This is the floor under a camera drone's 490 g battery, tied to two upright side frames, 3 mm thick and 86 mm apart; all positions run from the frames' front ends. The frames take 20 mm tabs 34 and 134 mm aft, 3 mm uprights with 20 mm tabs stand 26.5 mm either side of centre at 76 and 31 mm ahead and 44 mm aft, two with 8 mm tabs stand 11 mm either side at 132 mm ahead, where a camera lead drops between them, and a 2 mm tow plate pulls forward with 117 N on a 20 mm tab 29 mm ahead. The battery, 45 mm wide, reaches from 116 mm ahead to 19 mm aft under a 20 mm strap 2 mm ahead, a 20 mm wide power module is tied down 118 mm aft, and the room is 66 mm wide at 71 mm ahead, 38 mm at 139 mm ahead, and ends 174 mm aft; 2,000 a year.

Many slots in one flat floor suit laser cutting, and 3 mm birch plywood is light, glues well and needs no tool.

The tray is 309 mm long. It fills the 86 mm between the frames, with tabs out to 92 mm, then steps in to 62 mm ahead of them and tapers to 34 mm at the front to follow the narrowing skin. Slots for the uprights have 0.2 mm of play for glue.

The tow plate's tab bears on the end of its slot with 117 N / (2 x 3 mm) = 19.5 MPa before the glue helps. I therefore keep the sheet whole round that slot and the strap's slots, and put the lightening windows elsewhere: two of 24 mm width on the centre line and two of 20 x 92 mm beside the power module. Pairs of 3 mm slots pass the strap and the tie close to what they hold. A 9 mm hole takes the camera's lead.

The part in CadQuery (millimetres):

```python
"""Battery tray. Its underside lies on z = 0; y runs aft, from 104 mm behind the side frames' front ends."""

import cadquery as cq

PLY = 3
FRAME_X = 43  # inner faces of the side frames
SIDE_FRAME = (-104, 193, -76, 13.5)
TAB, TAB_PLAY = 20, 0.2
BATTERY_TRAY = (-243, 66, -55)  # front, rear, and the upper face's height in the aircraft, which is not used here
BATTERY_TRAY_TABS = (-70, 30)
STIFFENER = [(-226, 35), (-200, 41), (-168, 41), (-150, 22), (-85, 22), (-40, 6)]
STIFFENER_X, STIFFENER_TABS = 25, (-180, -135, -60)
DECK_Y = (STIFFENER[1][0] + STIFFENER[2][0]) / 2
KEEL, KEEL_TAB_Y = 2, -133
BATTERY = (45, 135, 36)
BATTERY_STRAP, BATTERY_STRAP_Y = (20, 1.2), -106
CAMERA = 19
CAMERA_Y = -241
CHEEK_TAB_Y, CHEEK_TAB, CAMERA_LEAD_Y = CAMERA_Y + 5, 8, CAMERA_Y + 5
SENSOR = (12, 44, 20)
SENSOR_TIE, SENSOR_TIE_Y = (4.8, 1.2), 14
FRAME_OUT = FRAME_X + PLY


def pair(spacing, y):
    return [(-spacing / 2, y), (spacing / 2, y)]


def rounded_opening(points, width, length, radius):
    return cq.Workplane("XY").pushPoints(points).rect(width, length).extrude(PLY).edges("|Z").fillet(radius)


def battery_tray(thickness):
    front, back, _ = BATTERY_TRAY
    edge = [(17, front), (31, -200), (31, SIDE_FRAME[0]), (FRAME_X, SIDE_FRAME[0]), (FRAME_X, back)]
    stiffener_slots = [p for y in STIFFENER_TABS for p in pair(2 * STIFFENER_X + PLY, y)]
    tray = (
        cq.Workplane("XY")
        .polyline(edge + [(-x, y) for x, y in edge[::-1]])
        .close()
        .extrude(thickness)
        .pushPoints([(0, y) for y in BATTERY_TRAY_TABS])
        .rect(2 * FRAME_OUT, TAB)
        .extrude(thickness)
        .pushPoints([(0, KEEL_TAB_Y)])
        .rect(KEEL + TAB_PLAY, TAB + TAB_PLAY)
        .cutBlind(thickness)
        .pushPoints(pair(CAMERA + PLY, CHEEK_TAB_Y))
        .rect(PLY + TAB_PLAY, CHEEK_TAB + TAB_PLAY)
        .cutBlind(thickness)
        .pushPoints(stiffener_slots)
        .rect(PLY + TAB_PLAY, TAB + TAB_PLAY)
        .cutBlind(thickness)
        .pushPoints([(0, CAMERA_LEAD_Y)])
        .circle(4.5)  # the camera's lead
        .cutBlind(thickness)
    )
    for y, held, (width, thick) in ((BATTERY_STRAP_Y, BATTERY[0], BATTERY_STRAP), (SENSOR_TIE_Y, SENSOR[2], SENSOR_TIE)):
        tray = tray.cut(rounded_opening(pair(held + thick, y), 3, width + 2, 1))
    tray = tray.cut(rounded_opening(pair(54, 12), 20, 92, 5))
    for y, length in ((DECK_Y, 56), (-48, 60)):
        tray = tray.cut(rounded_opening([(0, y)], 24, length, 5))
    return tray


result = battery_tray(PLY)
```
